- Job: slide along a taping machine's shaft, lock there and keep a reel in line. Datum: shaft axis and reel face.
- Shaft: plain, 25 mm h9.
- Reels: 178 mm and up, backed to the edge; windings at 55 to 70 mm radius stay visible.
- Threaded brass insert: axis radial, 31 mm from the reel face; inner end 13.1 mm from the shaft axis. Outward from there: 11 mm diameter × 1.5, 7.8 × 1.5, knurl 8.5 × 3, 7.5 × 1.5.
- An M6 × 8 set screw in it, keyed from outside, presses on the shaft: 1250 N as set, 2500 N at most. The insert takes the reaction outward, and up to 3 N m.
- Reel thrust: 100 N.
- Room: 225 mm diameter, 45 mm long. Mass: 225 g at most.
- Reel face flat within 0.5 mm; 10^6 to 10^9 ohms to the shaft; 10 to 40 °C.
- 10,000 a year.

The resistance band rules out bare metal, and the volume pays for a mould. I choose a static-dissipative PA6-GF30, injection moulded round the insert so that resin closes over the outer side of its flange.

The plate is 200 mm across. Its rim and six spokes are 5.5 mm thick, with 2.5 mm pocket floors between them to save mass. Six 32 mm windows show windings from 48 to 80 mm radius.

The hub is 44 mm in diameter at its root and 40 mm long. Solid, its wall would be about 9 mm and would sink, so twelve holes core it from the reel face. The one under the insert is shorter.

The bore wall has 0.5° of draft, so the shaft rides on four undrafted lands 25.2 mm across. Two of them, 120° to each side of the screw, form the vee that it presses the shaft into. A shallow channel lets the core's flat, on which the insert sits, draw out through the reel face.

The model, in CadQuery:

```python
"""Disc."""

from math import cos, radians, sin, tan
import cadquery as cq

DISC_D = 200
DRAFT = 3  # for the finely grained front, which is drawn smooth
SLOPE = tan(radians(DRAFT))
EDGE_R = 0.8
SMALL_R = 0.5
SPOKES = 6
SPOKE_STEP = 360 / SPOKES
POCKET_D = 170
POCKET_INNER_D = 36  # under the hub
POCKET_ANGLE = 41
POCKET_DEPTH = 3
POCKET_CORNER_R = 5
POCKET_FLOOR_R = 1
FLOOR_Z = 2.5  # the wall under the pockets
DISC_T = FLOOR_Z + POCKET_DEPTH
WINDOW_D = 32
WINDOW_PCD = 128
PIN_HOLE_D = 4.5
PIN_HOLE_PCD = 144
PIN_HOLE_ANGLE = 2.5 * SPOKE_STEP  # from the screw
PIN_HOLE_DEPTH = 3.5
HUB_D = 44
HUB_H = 40
HUB_DRAFT = 1.5
CORES = 12  # round holes from the back, against sink; the webs between them carry the lock and feed the plate
CORE_STEP = 360 / CORES
CORE_D = 5
CORE_PCD = 34.5
CORE_DRAFT = 1
CORE_CAP = 4  # over their ends
SHAFT_D = 25  # plain reel shaft, ISO 286 h9
BORE_D = SHAFT_D + 0.2  # sliding fit between the lands
BORE_WALL_D = BORE_D + 0.2  # at the hub's end
BORE_DRAFT = 0.5
BORE_LEAD_IN = 1  # at the reel face
BORE_CHAMFER = 0.2
VEE_ANGLE = 120  # to each side of the screw, which presses the shaft onto these two lands and so sets the disc square
VEE_W = 4
GUIDE_ANGLE = 60  # the other two guide the disc while it is loose
GUIDE_W = 1.5
LAND_L = 37  # from the reel face to the gate
FLAT_W = 8  # a shallow channel along the bore, in whose floor the insert lies bare
FLAT_X = BORE_D / 2 + 0.5
MARK_R = 3.5  # the mould's mark, a ball-shaped dimple opposite the screw that strips off the core
MARK_Z = 6.5
MARK_DEPTH = 0.15
THREAD_D = 6  # M6 x 1, ISO 965 6H
SCREW_Z = 31
MOUTH_D = 7.5
INSERT_D = 8.5  # over its diamond knurl
INSERT_L = 7.5
COLLAR_L = 1.5  # the plain outer end, as wide as the mouth
GROOVE_D = 7.8
GROOVE_W = 1.5
FLANGE_D = 11  # at the inner end
FLANGE_T = 1.5
LOCK_AXIS = cq.Plane(origin=(0, 0, SCREW_Z), xDir=(0, 1, 0), normal=(1, 0, 0))


def pocket_outline():
    """A front pocket, symmetric about +x; its narrow end runs in under the hub."""
    half_angle = radians(POCKET_ANGLE / 2)
    inner_x = POCKET_INNER_D / 2
    inner_y = inner_x * tan(half_angle)
    outer_x = POCKET_D / 2 * cos(half_angle)
    outer_y = POCKET_D / 2 * sin(half_angle)
    return (
        cq.Sketch()
        .segment((inner_x, -inner_y), (outer_x, -outer_y))
        .arc((outer_x, -outer_y), (POCKET_D / 2, 0), (outer_x, outer_y))
        .segment((outer_x, outer_y), (inner_x, inner_y))
        .close()
        .assemble()
        .vertices(">X")
        .fillet(POCKET_CORNER_R)
    )


def recess(outline, depth, taper, floor_r=SMALL_R):
    """The room of a drafted recess with a rounded floor, from its mouth at z = 0."""
    return (
        cq.Workplane()
        .placeSketch(outline)
        .extrude(depth, taper=taper)
        .faces(">Z")
        .edges()
        .fillet(floor_r)
    )


def bore_room():
    """The room of the bore. The channel's floor has draft up to the insert's seat."""
    slope = tan(radians(BORE_DRAFT))
    wall_r, lead_r = BORE_WALL_D / 2, BORE_D / 2 + BORE_LEAD_IN
    seat_z = SCREW_Z - FLAT_W
    room = (
        cq.Workplane("XZ")
        .polyline([(0, 0), (wall_r + LAND_L * slope, 0), (wall_r, LAND_L), (wall_r, HUB_H - BORE_CHAMFER),
                   (wall_r + BORE_CHAMFER, HUB_H), (0, HUB_H)])
        .close()
        .revolve(360, (0, 0, 0), (0, 1, 0))
    )

    # Lands
    shaft_room = cq.Workplane().circle(BORE_D / 2).extrude(LAND_L)
    for angle, width in (VEE_ANGLE, VEE_W), (GUIDE_ANGLE, GUIDE_W):
        lands = (
            cq.Workplane()
            .polarArray(wall_r, -angle, 2 * angle, 2)
            .rect(width, width)
            .extrude(LAND_L)
            .cut(shaft_room)
        )
        room = room.cut(lands)

    # Channel, lead-in and mark
    channel = (
        cq.Workplane("XZ")
        .polyline([(0, 0), (FLAT_X + seat_z * slope, 0), (FLAT_X, seat_z), (FLAT_X, LAND_L), (0, LAND_L)])
        .close()
        .extrude(FLAT_W / 2, both=True)
    )
    mark_x = MARK_R - MARK_DEPTH - wall_r - (LAND_L - MARK_Z) * slope
    mark = cq.Workplane(origin=(mark_x, 0, MARK_Z)).sphere(MARK_R)
    return room.union(channel).union(cq.Solid.makeCone(lead_r, 0, lead_r)).union(mark)


def make_insert():
    """Its flange bears the screw's thrust from behind the hub's wall; its knurl keeps it from turning."""
    knurl_l = INSERT_L - FLANGE_T - GROOVE_W - COLLAR_L
    return (
        cq.Workplane(LOCK_AXIS)
        .workplane(offset=FLAT_X)
        .circle(FLANGE_D / 2)
        .extrude(FLANGE_T)
        .faces(">X")
        .workplane()
        .circle(GROOVE_D / 2)
        .extrude(GROOVE_W)
        .faces(">X")
        .workplane()
        .circle(INSERT_D / 2)
        .extrude(knurl_l)
        .faces(">X")
        .workplane()
        .circle(MOUTH_D / 2)
        .extrude(COLLAR_L)
        .faces(">X")
        .workplane()
        .hole(THREAD_D)
    )


pocket = recess(pocket_outline(), POCKET_DEPTH, DRAFT, POCKET_FLOOR_R)
pin_hole = recess(cq.Sketch().circle(PIN_HOLE_D / 2), PIN_HOLE_DEPTH, DRAFT)
long_core = recess(cq.Sketch().circle(CORE_D / 2), HUB_H - CORE_CAP, CORE_DRAFT)
short_core = recess(cq.Sketch().circle(CORE_D / 2), SCREW_Z - INSERT_D / 2 - CORE_CAP, CORE_DRAFT)

# Plate with its pockets and windows
pockets = (
    cq.Workplane(origin=(0, 0, DISC_T))
    .polarArray(0, 0, 360, SPOKES)
    .eachpoint(pocket.rotate((0, 0, 0), (1, 0, 0), 180), True)
)
windows = (
    cq.Workplane()
    .polarArray(WINDOW_PCD / 2, 0, 360, SPOKES)
    .eachpoint(cq.Solid.makeCone(WINDOW_D / 2, WINDOW_D / 2 + FLOOR_Z * SLOPE, FLOOR_Z), True)
)
disc = (
    cq.Workplane()
    .circle(DISC_D / 2)
    .extrude(DISC_T, taper=DRAFT)
    .cut(pockets)
    .faces(">Z")
    .edges()
    .fillet(EDGE_R)
    .cut(windows)
)
disc = (
    disc.edges()
    .filter(lambda e: e.IsClosed() and e.Center().z < FLOOR_Z + SMALL_R)
    .fillet(SMALL_R)
)

# Hub
hub = (
    cq.Workplane(origin=(0, 0, FLOOR_Z))
    .circle(HUB_D / 2)
    .extrude(HUB_H - FLOOR_Z, taper=HUB_DRAFT)
)
disc = disc.union(hub)
hub_wall = disc.faces("%CONE").faces(">Z")
disc = hub_wall.edges().filter(lambda e: e.Center().z < DISC_T + EDGE_R).fillet(EDGE_R)
disc = disc.faces(">Z").edges().fillet(EDGE_R)

# Cored holes, rounded where a free reel slides over them; the short one lies under the insert
long_cores = (
    cq.Workplane()
    .polarArray(CORE_PCD / 2, CORE_STEP, CORE_STEP, CORES - 1, fill=False)
    .eachpoint(long_core, True)
)
disc = (
    disc.cut(long_cores)
    .cut(short_core.translate((CORE_PCD / 2, 0, 0)))
    .faces("<Z")
    .edges(cq.selectors.RadiusNthSelector(0))
    .fillet(SMALL_R)
)

# Blind hole in one spoke
disc = disc.cut(
    pin_hole.rotate((0, 0, 0), (1, 0, 0), 180)
    .translate((PIN_HOLE_PCD / 2, 0, DISC_T))
    .rotate((0, 0, 0), (0, 0, 1), PIN_HOLE_ANGLE)
)

# Bore for the shaft
disc = disc.cut(bore_room())

# The screw's mouth, and the room of the moulded-in insert
disc = disc.cut(cq.Workplane(LOCK_AXIS).circle(MOUTH_D / 2).extrude(HUB_D / 2))
disc = disc.cut(make_insert())

result = disc
```
